At the rear end of a servo motor's shaft, a glass code disc and a small magnet must turn with the shaft. You design the piece that carries both.

Heights are from the shaft's shoulder, which is 12 mm across. Above it the shaft is 7.98 mm in diameter and ends at 6.4. It has a flat 3.5 mm from the axis, 3.6 mm long and centred at height 3. The disc is 30 mm across and 1 mm thick, with a 12 mm bore; its underside belongs at 7.2, and its track runs at radius 13. The magnet, 7.94 mm across and 2 mm high, lies on the shaft's end and is magnetised across its diameter. A sensor above reads its field.

Speed reaches 6,000 rpm and the place is hot, about 100 °C. The piece must come off again for service. 20,000 a year.

Centring matters most here, so the hub is turned, with bore, disc pilot and shelf cut in one chucking. It is of 6061-T6, because a steel sleeve round the magnet would draw off the field that the sensor reads.

The 8 mm bore runs right through. Its upper end also takes the magnet, flush with the hub's top at 8.4. A shelf 21 mm across carries the disc at 7.2, and an 11.96 mm pilot centres it. Disc and magnet are bonded.

Below the shelf the body is 16 mm across. An M3 set screw at height 3 bears on the shaft's flat; 4 mm of wall gives it thread, and loosening it frees the hub.

Both fits together allow 0.01 + 0.02 = 0.03 mm of offset, or 0.13° at the track. For better accuracy the disc has to be centred by its track while the bond sets.

The part in CadQuery (millimetres):

```python
"""Encoder hub."""

import cadquery as cq

STUB_D = 8
SET_SCREW_Z = 3
ENCODER_HUB = [(8, 6), (10.5, 7.2), (5.98, 8.4)]  # radius and top of body, shelf and pilot
SHAFT_LEAD = 0.3
HUB_OUTSIDE = [(ENCODER_HUB[0][0] - SHAFT_LEAD, 0), (ENCODER_HUB[0][0], SHAFT_LEAD), ENCODER_HUB[0], (ENCODER_HUB[1][0], ENCODER_HUB[0][1]), ENCODER_HUB[1]]
HUB_PILOT = [(ENCODER_HUB[2][0] - SHAFT_LEAD, ENCODER_HUB[2][1]), (ENCODER_HUB[2][0], ENCODER_HUB[2][1] - SHAFT_LEAD), (ENCODER_HUB[2][0], ENCODER_HUB[1][1]), ENCODER_HUB[1]]

hub = (
    cq.Workplane("XZ")
    .polyline([(STUB_D / 2, SHAFT_LEAD), (STUB_D / 2 + SHAFT_LEAD, 0), *HUB_OUTSIDE, *HUB_PILOT[-2::-1], (STUB_D / 2, ENCODER_HUB[2][1])])
    .close()
    .revolve(360, (0, 0, 0), (0, 1, 0))
)
set_screw = cq.Workplane("YZ").center(0, SET_SCREW_Z).circle(3 / 2).extrude(ENCODER_HUB[0][0] + 1)  # M3

result = hub.cut(set_screw)
```
